This is the upper side cover of a 4.6 m long cutting machine, on the side where its front end is to the right. Measure back from the front corner cover's edge, down from the machine's 835 mm high top, and inward from its outer side face. Ten posts, 2 mm below the top, have upright M6 threads 26 mm in, from 172 to 4132 mm back at 440 mm spacing. A dark band lies 15 mm in, and the cover must close onto it 218 mm down; at the rear a dark end cover, also 15 mm in, starts 4102 mm back, and as far as 4268 mm back its upper edge lies 3 mm below the top. A moving gantry cover passes 40 mm in. Expect knocks from hands and sheets, and 300 machines a year.

A long flat sheet would drum and show every knock, so both long edges are folded inward. The top fold is 36 mm deep: it lies on the posts, covers the screw line at 26 mm and still clears the passing gantry cover by 4 mm. The lower fold is 14.5 mm deep and stops 0.5 mm short of the dark band, which closes the step without scraping its paint.

The panel is 2 mm DC01, laser-cut and bent to a 5 mm inside radius. It starts 4 mm behind the corner cover, which leaves an even seam. Ten 8 mm holes for M6 screws take up the error of posts spread over almost 4 m.

The rear edge leans, with its top 105 mm further back than its foot. That is for looks, and the dark end cover behind it hides the gap. At 300 a year, laser and press brake need no special tools.

The part in CadQuery (millimetres):

```python
"""Near upper panel.

The origin lies on the outer side face at the panel's lower edge, 2152 mm behind the corner cover's edge and 218 mm below the machine's top.
x points to the front, y inward, z up.
"""

import math
import cadquery as cq

SIDE = 1200
BROW, TOP = 617, 835
SEAM = 2150
SEAM_GAP = 2
RECESS = 15
SHEET, LONG_BEND_R = 2, 5
BAND_Y = SIDE - RECESS
CHEVRON_TOP = -2115
CHEVRON_TIP = -2010
TOP_LIP = 36
COVER_POST_XS = [-1980 + 440 * k for k in range(10)]
COVER_POST_Y = (1165, BAND_Y - SHEET)
POST_MID = sum(COVER_POST_Y) / 2

HEIGHT = TOP - BROW
FRONT_END = SEAM - SEAM_GAP
LOW_LIP = RECESS - 0.5
SKIN_R = LONG_BEND_R + SHEET
DIAGONAL = math.sqrt(0.5)

# The face stops where the bends begin; its rear end is slanted.
rear_slope = (CHEVRON_TOP - CHEVRON_TIP) / HEIGHT
wall_low_x = CHEVRON_TIP + rear_slope * SKIN_R
wall_high_x = CHEVRON_TOP - rear_slope * SKIN_R
bend_z = HEIGHT - SKIN_R

wall = (
    cq.Workplane("XZ")
    .polyline([(wall_low_x, SKIN_R), (FRONT_END, SKIN_R), (FRONT_END, bend_z), (wall_high_x, bend_z)])
    .close()
    .extrude(-SHEET)
)

# Lower bend and lip
low_fold = (
    cq.Workplane("YZ", origin=(CHEVRON_TIP, 0, 0))
    .moveTo(0, SKIN_R)
    .threePointArc((SKIN_R * (1 - DIAGONAL), SKIN_R * (1 - DIAGONAL)), (SKIN_R, 0))
    .lineTo(LOW_LIP, 0)
    .lineTo(LOW_LIP, SHEET)
    .lineTo(SKIN_R, SHEET)
    .threePointArc((SKIN_R - LONG_BEND_R * DIAGONAL, SKIN_R - LONG_BEND_R * DIAGONAL), (SHEET, SKIN_R))
    .close()
    .extrude(FRONT_END - CHEVRON_TIP)
)

# Upper bend, as long as the face's trimmed edge
top_bend = (
    cq.Workplane("YZ", origin=(wall_high_x, 0, 0))
    .moveTo(0, bend_z)
    .threePointArc((SKIN_R * (1 - DIAGONAL), bend_z + SKIN_R * DIAGONAL), (SKIN_R, HEIGHT))
    .lineTo(SKIN_R, HEIGHT - SHEET)
    .threePointArc((SKIN_R - LONG_BEND_R * DIAGONAL, bend_z + LONG_BEND_R * DIAGONAL), (SHEET, bend_z))
    .close()
    .extrude(FRONT_END - wall_high_x)
)

top_lip = (
    cq.Workplane("XY")
    .box(FRONT_END - CHEVRON_TOP, TOP_LIP - SKIN_R, SHEET, centered=False)
    .translate((CHEVRON_TOP, SKIN_R, HEIGHT - SHEET))
)

# Clearance holes for the M6x12 button screws
screw_holes = (
    cq.Workplane("XY", origin=(0, 0, HEIGHT))
    .pushPoints([(x, SIDE - POST_MID) for x in COVER_POST_XS])
    .circle(8 / 2)
    .extrude(-12)
)

result = wall.union(low_fold).union(top_bend).union(top_lip).cut(screw_holes)
```
